Behind each shoulder motor of a robot sit a brake and a rotor encoder, in an open bay full of wiring. They need a cover that keeps leads and fingers off the turning parts.

Heights are from the flat back face of the motor's end cap, which is 104 mm across:
- A 70 mm boss rises 3 mm. On it stand the brake, 68 mm across and ending at 25 mm, and the encoder, whose case is closed at the back, ending at 33 mm.
- Two 3 mm leads come out and need room to bend.
- Six long M5 screws on a 95 mm circle hold the whole motor together. They pass through this part too, with their heads on it, tightened to about 6 kN each.
- The clamping force must last for years.
- Number needed: two a year.

The screws decide the material. With 6 kN under an 8.5 mm head, the flange carries about 180 MPa around each 5.5 mm hole. Plastic would creep and let the motor come loose; 6061 stays below its yield.

The shape is a turned cup with a flange. The flange is 104 mm across, like the cap, and 5 mm thick. The cup is 78 mm inside, 5 mm clear of the brake all round, and 83 mm outside, so the screw heads pass it with 1.7 mm to spare. Its wall and end are 2.5 mm.

Inside, the cup is 41 mm deep. That leaves 8 mm behind the encoder for the leads to bend, and they go out together through a 16 mm hole in the middle of the end. A fingertip can enter there, but it meets only the encoder's closed case. The hole's bare metal edge would chafe the leads, so it gets an open rubber grommet for a 16 mm hole in a 2.5 mm wall, with a 13 mm bore, before the leads are drawn through. Its inner lip stands 1.5 mm into the cup, which leaves 6.5 mm behind the encoder there: a 3 mm lead still passes under the lip and turns out through the bore. At two a year, turning the cup from solid bar needs no tooling.

The model, in CadQuery:

```python
"""Brake cover. The end cap's flat back face, the brief's datum, lies at z = -6, and the brief's heights run toward -z."""

import cadquery as cq

LEAD = 0.5  # lead-in chamfer
CLEARANCE = 5.5  # for M5
MOTOR_D = 104
CAP_T = 6
CAP_BACK = -9
TIE_CIRCLE = 95
BRAKE_L = 22
ENCODER_L = 8

COVER_FLANGE = 5
BRAKE_COVER_END = CAP_BACK - BRAKE_L - ENCODER_L - 8

face = -CAP_T
cover = (
    cq.Workplane("XZ")
    .polyline(
        [
            (78 / 2, face - LEAD),
            (78 / 2 + LEAD, face),
            (MOTOR_D / 2 - LEAD, face),
            (MOTOR_D / 2, face - LEAD),
            (MOTOR_D / 2, face - COVER_FLANGE + LEAD),
            (MOTOR_D / 2 - LEAD, face - COVER_FLANGE),
            (83 / 2, face - COVER_FLANGE),
            (83 / 2, BRAKE_COVER_END - 2.5 + 1.5),
            (83 / 2 - 1.5, BRAKE_COVER_END - 2.5),
            (16 / 2, BRAKE_COVER_END - 2.5),  # a rubber grommet lines the 16 mm hole
            (16 / 2, BRAKE_COVER_END),
            (78 / 2, BRAKE_COVER_END),
        ]
    )
    .close()
    .revolve(360, (0, 0), (0, 1))
)

# Clearance holes
shoulder_ties = (
    cq.Workplane("XY", origin=(0, 0, face))
    .polarArray(TIE_CIRCLE / 2, 30, 360, 6)
    .circle(CLEARANCE / 2)
    .extrude(-COVER_FLANGE)
)

result = cover.cut(shoulder_ties)
```
